Job: to hold the two hinge bushes in the screen arm of a bench printing press.

- The arm is a steel tube 40 mm wide and 25 mm high with a 2 mm wall. The hinge axis crosses it from side to side at mid-height. The arm can be drilled to suit.
- A bush goes into each end: 16 mm outside, 11 mm deep, with a 22 mm flange 1 mm thick that lies on the end face.
- The hinge's cheeks are 60 mm apart. Between each flange and its cheek sit two 2.5 mm washers and a disc spring, 1.2 mm high when pressed.
- Each spring pushes inwards with 750 N. The counterbalance springs load the hinge crosswise with about 550 N.
- Both bushes must be in line after the arm is finished.
- 8,000 a year, indoors.

Adding up the stack gives the length: 60 mm less 7.2 mm at each end leaves 45.6 mm. The boss therefore stands out 2.8 mm on each side of the arm, which gives the weld a ledge on both walls.

The outside is 19.8 mm. It passes between the arm's upper and lower walls, 21 mm apart inside, and drops into a 20 mm drilled hole with 0.2 mm to spare. With the 16 mm bore that leaves a 1.9 mm wall.

It is turned from S235 tube, which welds well to the arm and needs little removed from the bore. Welding would pull two finished seats out of line, so the bore is reamed to H7 in one pass afterwards. The outer edges are broken by 0.3 mm. The outside is powder-coated with the arm.

CAD program (build123d, mm):

```python
"""Pivot boss. Its bore is reamed H7 for the bushes after welding."""

from build123d import *

BEAM = (60, 30, 2.5)
BOSS_D, BOSS_PLAY, TURNED_EDGE = 20, 0.2, 0.3
BUSH_OD = 16
BUSH_FLANGE = 1
THRUST_T = 2.5
DISC_FITTED = 1.2
BOSS_L = BEAM[0] - 2 * (BUSH_FLANGE + 2 * THRUST_T + DISC_FITTED)
UP = (Align.CENTER, Align.CENTER, Align.MIN)


def ring(bore, outside, height):
    with BuildPart() as washer:
        Cylinder(outside / 2, height, align=UP)
        Hole(bore / 2)
    return washer.part


bore = BUSH_OD
outside = BOSS_D - BOSS_PLAY
length = BOSS_L

with BuildPart() as piece:
    add(ring(bore, outside, length))
    chamfer(piece.edges().filter_by(GeomType.CIRCLE).group_by(SortBy.RADIUS)[-1], TURNED_EDGE)

result = piece.part
```
